Design the middle body of a crawler's camera head. It encloses the roll drive, holds 0.4 bar of nitrogen against 10 m of water, and hangs the head under a beam.

Datum: roll axis and our front face.
- Front housing and rear cap each enter with a 51.95 mm spigot that carries an O-ring; the cap's goes in 5. The drive reaches 50.5 in from the front, and its leads need a few millimetres behind it.
- Four M4 screws run from cap to housing at x ±27.5, z ±16.
- Two 5 mm pins stand 12 out of the housing at x ±22, z -24.
- The beam's underside is 30 above the axis. M4 screws come down at x ±23, 30 and 49 back; 5 mm pins locate at (23, 8 back) and (-23, 57 back).
- Below, a bracket comes within 31.8 of the axis.

Someone leaning on the camera, 114 ahead of our face, adds 200 N. Yearly need: 300.

A block with one straight bore is the simplest gas-tight body. I mill it from 6061 billet, 64 wide, 60 high and 62 mm long. That meets the beam, clears the bracket by 1.8 mm and leaves 6.5 mm between drive and cap for leads.

The 52 mm bore runs right through, so both spigots share one axis. A 0.8 mm lead-in at each end keeps the O-rings from being cut. Above and below the bore, the wall is 4 mm.

The long screws pass in 5.5 mm holes outside the bore, with 3 mm of metal between, so they need no seals. The pin holes at the front are 13 mm deep.

The beam's threads are blind, 8 mm deep. A 200 N push tilts the head about its rear top edge: 200 x 176 mm = 35 N m, about 470 N on each front screw, which that depth holds easily. The two locating pins are pressed into reamed blind holes, diagonally apart, so the head goes back on straight.

CAD program (CadQuery, mm):

```python
"""Head carrier. The rear body of the head: it shuts in the roll drive, and hangs under the beam. Its origin is its front mouth."""

import cadquery as cq

SIDES = (-1, 1)


def pairs(x, ys):
    return [(s * x, y) for y in ys for s in SIDES]


PITCH = {2: 0.4, 2.5: 0.45, 3: 0.5, 4: 0.7, 5: 0.8, 6: 1, 8: 1.25, 12: 1.5, 16: 1.5, 17: 1, 22: 1.5}
TAP_DRILL = {2: 1.6, 2.5: 2.05, 3: 2.5, 4: 3.3, 5: 4.2, 6: 5, 8: 6.8, 12: 10.5, 16: 14.5, 22: 20.5}
PLAY = 0.1  # end float
LEAD = 0.5  # lead-in chamfer
HEAD_Y = -192
FORK_BACK = 74
ROLL_Y = HEAD_Y + FORK_BACK
SOCKET_D = 52
SOCKET_AT = 40
SOCKET_FLANGE = 8
SOCKET_SCREWS, CARRIER_WAY = pairs(27.5, (-16, 16)), 5.5  # driven from the back, through cap and carrier
GUIDE_PIN, GUIDE_PINS = (5, 20), pairs(22, (-24,))  # they enter before the spigot, and only one way up
CARRIER = (64, 60, 4)
CARRIER_Y, CARRIER_LONG = ROLL_Y + SOCKET_AT, 62
BEAM_SCREWS = pairs(23, (-48, -29))
HEAD_PINS = [(23, -70), (-23, -21)]

width, height, corner = CARRIER
top = height / 2
guide_d = GUIDE_PIN[0] + PLAY

carrier = (
    cq.Workplane("XZ")
    .rect(width, height)
    .extrude(-CARRIER_LONG)
    .edges("|Y")
    .fillet(corner)
    .pushPoints([(0, 0)])
    .hole(SOCKET_D)
    .edges(cq.selectors.RadiusNthSelector(-1))
    .chamfer(0.8)
    .pushPoints(SOCKET_SCREWS)
    .hole(CARRIER_WAY)
    .pushPoints(GUIDE_PINS)
    .cskHole(guide_d, guide_d + 2 * LEAD, 90, GUIDE_PIN[1] - SOCKET_FLANGE + 1)
)

# the top face, under the beam; a tap drill goes on for two pitches below its thread
carrier = (
    carrier.copyWorkplane(cq.Workplane("XY", origin=(0, -CARRIER_Y, top)))
    .pushPoints(BEAM_SCREWS)
    .cboreHole(TAP_DRILL[4], 4, 8, 8 + 2 * PITCH[4])
    .pushPoints(HEAD_PINS)
    .cskHole(GUIDE_PIN[0], GUIDE_PIN[0] + 2 * 0.3, 90, SOCKET_FLANGE + LEAD)
)

result = carrier
```
